Inside a small quadcopter, this part guides a pull-out battery and carries the main circuit board above it. Take z from the ground, +y toward the tail. The pack enters at y 43.2, where it is 29.1 x 14.5 mm with 2 mm corners, centred on z 25.6; it runs forward to y −16.5, tapering 0.5° a side, and its connector must line up with the board's. The board's underside is at z 37.3, with 1.7 mm holes at (±12, −14.5), (±12, 22) and (±12.6, 40.2), and a finger presses a switch on it at (0, 31.4) with 5 N. Thread-forming screws, 1.4 x 4 mm, hold it through its 1 mm. Below, the hull offers screw seats at z 12.2, 1.5 mm thick, for 1.7 x 6 mm thread-forming screws, at (±12.2, −15) and (±9.5, 38.5), and a warm video board, its top at z 15.6, lies under everything ahead of y 10.6 but the two front seats: ahead of y −11 it narrows to 17.2 mm and passes between them. Both board and cell need air. Yearly need: 50,000.

The connector sets the accuracy here. A bore that fitted the pack all over would bind on any warp, so six narrow rails, 1.6 mm wide at the mouth and 2.7 mm at the front, guide it with 0.08 mm of play on each side, and the rest of the bore stands 0.25 mm off. The bore tapers with the pack: it runs loose at first and is centred only when home. A flared mouth helps it in.

I mould it in ABS with walls of about 1 mm. One long slide from the tail forms the bore and meets a short one at the front. The outside is widest at mid-height, where the mould parts.

Four bosses take the board's screws. Two more posts near the tail bear the finger's push and end in 1.6 mm pegs, which line the board's connector up with the pack. Three 12 mm square openings in the roof let heat out. The floor has only one, at the rear, and stays shut over the warm video board.

The part in CadQuery (millimetres):

```python
"""Battery tunnel."""

import math
import cadquery as cq

WALL = 1.5
DRAFT = 1  # outer walls
RIB_DRAFT = 0.6  # ribs, bosses and bores
BOARD_T = 1
BIG_PILOT = 1.35
BIG_BOSS = 3.8
SMALL_PILOT = 1.1
SMALL_BOSS = 3.2
TUNNEL_SCREWS, TUNNEL_SEAT = [(12.2, -15), (9.5, 38.5)], 10.7
PACK_Z = 25.6
PACK_W = 29.1
PACK_H = 14.5
PACK_R = 2
PACK_PLAY = 0.25
CAP_Y = 43.2
TUNNEL_Y, TUNNEL_WALL, TUNNEL_DRAFT, TUNNEL_VENTS = (-18, CAP_Y), 1, 0.5, (-3, 12.5, 28)
TUNNEL_LENGTH = TUNNEL_Y[1] - TUNNEL_Y[0]
RAIL_X, RAIL_W, RAIL_PLAY = 9, 1.6, 0.08  # six rails in the tunnel centre the pack and carry it
MAIN_Z = 37.3
MAIN_SCREWS = [(12, -14.5), (12, 22)]
MAIN_REST = (12.6, 40.2)
BOARD_PEG = 1.6
VIDEO_Y = (-24, 10.6)
SIDES = (1, -1)
FRONT_VIEW = cq.Plane((0, CAP_Y, PACK_Z), (1, 0, 0), (0, -1, 0))  # sketches in x and z; depth runs toward the nose


def lean(height, angle=DRAFT):
    return abs(height) * math.tan(math.radians(angle))


def pairs(*spots):
    return [(side * x, y) for x, y in spots for side in SIDES]


def prism(section, depth, draft, grow=0):
    """A section drawn at the tunnel's mouth and run toward the nose, narrowing by its draft."""
    foot = section(grow)
    end = section(grow - lean(depth, draft)).moved(cq.Location((0, 0, depth)))
    return cq.Workplane(FRONT_VIEW).placeSketch(foot, end).loft(ruled=True)


def pegs(spots, d, z0, z1, draft=RIB_DRAFT):
    """Round bosses or core pins, of diameter d at z0, that narrow by their draft toward z1."""
    height = abs(z1 - z0)
    cone = cq.Solid.makeCone(
        d / 2,
        d / 2 - lean(height, draft) * (1 if draft > 0 else 1),
        height,
        cq.Vector(0, 0, z0),
        cq.Vector(0, 0, 1 if z1 > z0 else -1),
    )
    return cq.Workplane("XY").pushPoints(spots).eachpoint(lambda loc: cone.moved(loc))


MAIN_TOP = MAIN_Z + BOARD_T


def pack_section(grow=0):
    return cq.Sketch().rect(PACK_W + 2 * grow, PACK_H + 2 * grow).vertices().fillet(PACK_R + grow)


def tunnel_section(grow=0):
    """The tunnel's outside: widest at its middle, where the mould parts."""
    w = PACK_W / 2 + PACK_PLAY + TUNNEL_WALL + 0.1 + grow
    h = PACK_H / 2 + PACK_PLAY + TUNNEL_WALL + grow
    top = w - lean(h)
    points = [(top, -h), (w, 0), (top, h), (-top, h), (-w, 0), (-top, -h), (top, -h)]
    return cq.Sketch().polygon(points).vertices(">Y or <Y").fillet(PACK_R + 1 + grow)


def tunnel_bore():
    """The room for the pack, less its rails, with a lead-in at the mouth."""
    spread = 2 * lean(TUNNEL_LENGTH, TUNNEL_DRAFT)
    rail = (
        cq.Workplane(FRONT_VIEW)
        .rect(RAIL_W, 2 * PACK_W)
        .workplane(offset=TUNNEL_LENGTH)
        .rect(RAIL_W + spread, 2 * PACK_W + spread)
        .loft(ruled=True)
    )
    bore = prism(pack_section, TUNNEL_LENGTH, TUNNEL_DRAFT, PACK_PLAY)
    for side in SIDES:
        bore = bore.cut(rail.translate((side * RAIL_X, 0, 0)))
    return (
        bore.cut(rail.rotate((0, 0, PACK_Z), (0, 1, PACK_Z), 90))
        .union(prism(pack_section, TUNNEL_LENGTH, TUNNEL_DRAFT, RAIL_PLAY))
        .union(prism(pack_section, 1.1, 30, PACK_PLAY + 0.35))
    )


main_screws = pairs(*MAIN_SCREWS)
main_rests = pairs(MAIN_REST)
tunnel_screws = pairs(*TUNNEL_SCREWS)

tunnel = (
    prism(tunnel_section, TUNNEL_LENGTH, TUNNEL_DRAFT)
    .union(pegs(main_screws, SMALL_BOSS + 0.2, MAIN_Z, PACK_Z + 5, -RIB_DRAFT))
    .cut(
        cq.Workplane("XY", origin=(0, 0, MAIN_Z - 3.5))
        .pushPoints(main_screws)
        .circle(SMALL_PILOT / 2)
        .extrude(3.5)
    )
    # they help to bear the finger on the board's switch, and their pegs line the board's plug up with the pack
    .union(pegs(main_rests, 2.8, MAIN_Z, PACK_Z + 5, -RIB_DRAFT))
    .union(pegs(main_rests, BOARD_PEG, MAIN_Z, MAIN_TOP + 0.3, 3))
    .union(pegs(tunnel_screws, BIG_BOSS, TUNNEL_SEAT + WALL, PACK_Z - 5, -DRAFT))
    .cut(pegs(tunnel_screws, BIG_PILOT, TUNNEL_SEAT + WALL, TUNNEL_SEAT + 6.8))
    .cut(tunnel_bore())
)

for y in TUNNEL_VENTS:  # the floor stays shut above the video module
    below = 10 if y - 6 > VIDEO_Y[1] else 0
    tunnel = tunnel.cut(
        cq.Workplane("XY", origin=(0, y, PACK_Z - below))
        .rect(12, 12)
        .extrude(below + 10)
        .edges("|Z")
        .fillet(2)
    )

result = tunnel
```
